- Holds the nose ends of two drop doors shut under a drone's cargo, and swings aside to release them.
- Datum: an upright pivot, 31 mm outside the box's nose wall; heights from the doors' inner face.
- Pivot: 6 mm shoulder screw. The hook rests on a low-friction pad, its top 3.2 mm up, on a bracket that ends at the wall.
- Wall: 2.5 mm, with a slot 6.2 mm high, its foot 2.6 mm up, from 32 mm on the opening side of the pivot's line to 29 mm on the other.
- Rollers, one per door: undersides 9 mm up, 9.5 mm either side of the pivot's line, from 36 to 44 mm away.
- Drive: two 4.1 mm pins, 12 and 22 mm from the pivot. When shut, they lie 47° to the opening side.
- Swing: 85°. Servo: rated 3 N m.
- Doors may arrive up to 4 mm low.
- Load: 735 N down. Rain, dust. Yearly need: 60.

With the pivot upright, the cargo's weight acts along it and has no lever to turn the hook. The doors stay shut without power, and to release them the servo only works against friction.

That makes the hook a flat tongue, laser-cut from 5 mm stainless 304, which needs no coating where rollers press on it. It fits the 6.2 mm slot and the 9 mm under the rollers. Its tip has a 43.5 mm radius, so it supports each roller over about 6.5 of its 8 mm, yet swings out inside the slot's 32 mm side.

The load stands about 9 mm beyond the bracket's edge. There the tongue is some 46 mm wide, and 735 N gives less than 50 MPa.

The leading edge is ground to a 20° bevel, 4 mm deep. It slips under rollers that hang low and lifts them, and 1 mm of edge remains. The pivot is reamed, and the two drive holes are drilled to 4.2 mm.

The model, in OpenSCAD:

```openscad
/*
Nose hook. Shut. A flat tongue that swings in under the rollers; the doors' weight acts along its pivot and cannot turn it.
The origin is on the pivot's axis at the hook's underside, 3.2 mm above the doors' inner face; the wall lies toward -y, the opening side toward -x.
*/

$fn = 96;

HOOK_T = 5;
HOOK_HUB_R = 9;
HOOK_PIN_R = [12, 22];
HOOK_PIN_HOLE = 4.2;
TONGUE_R = 43.5;
TONGUE_TAIL = -22;
TONGUE_PINS = -47;
TONGUE_NOSE = [17, 105];
TONGUE_LEAD = 4;
TONGUE_BEVEL = 20;
TONGUE_CORNER_R = 6;
eps = 0.01;

function polar(r, degrees) = [r * cos(degrees), r * sin(degrees)];

// A point so many degrees from -y, the way to the wall; positive turns toward +x.
function hanging(r, degrees) = polar(r, degrees - 90);

// Points along an arc about the pivot, its ends included.
function arc(r, from, to, steps = 48) =
    [for (k = [0:steps]) hanging(r, from + (to - from) * k / steps)];

function unit(v) = v / norm(v);

// The centre of a rounding of radius r in the corner at here.
function rounding_centre(back, here, ahead, r) =
    let (b = unit(back - here), a = unit(ahead - here), half = acos(b * a) / 2)
    here + unit(a + b) * r / sin(half);

module tongue_outline() {
    tail = hanging(TONGUE_R, TONGUE_TAIL);
    corner = hanging(HOOK_PIN_R[1] + 9, TONGUE_PINS - 12);
    hub = hanging(HOOK_HUB_R, TONGUE_PINS - 90);
    tip = TONGUE_NOSE[1] - acos(TONGUE_NOSE[0] / TONGUE_R);

    hull() {
        polygon(concat(
            [hanging(TONGUE_NOSE[0], TONGUE_NOSE[1])],
            arc(TONGUE_R, tip, TONGUE_TAIL),
            arc(HOOK_HUB_R, TONGUE_PINS + 270, TONGUE_NOSE[1] + 58)
        ));
        translate(rounding_centre(tail, corner, hub, TONGUE_CORNER_R))
            circle(r = TONGUE_CORNER_R);
    }
}

// The bevel along the leading edge.
module lead_bevel() {
    run = TONGUE_LEAD / tan(TONGUE_BEVEL);
    rotate([0, 0, TONGUE_NOSE[1]])
        translate([0, -TONGUE_NOSE[0], 0])
            rotate([90, 0, 90])
                linear_extrude(height = 2 * TONGUE_R, center = true)
                    polygon([
                        [-eps, HOOK_T - TONGUE_LEAD],
                        [0, HOOK_T - TONGUE_LEAD],
                        [run, HOOK_T],
                        [run, HOOK_T + eps],
                        [-eps, HOOK_T + eps]
                    ]);
}

module hole(d, point) {
    translate([point[0], point[1], -eps])
        cylinder(d = d, h = HOOK_T + 2 * eps);
}

difference() {
    linear_extrude(height = HOOK_T)
        tongue_outline();
    lead_bevel();
    hole(6, [0, 0]);
    for (r = HOOK_PIN_R)
        hole(HOOK_PIN_HOLE, hanging(r, TONGUE_PINS));
}
```
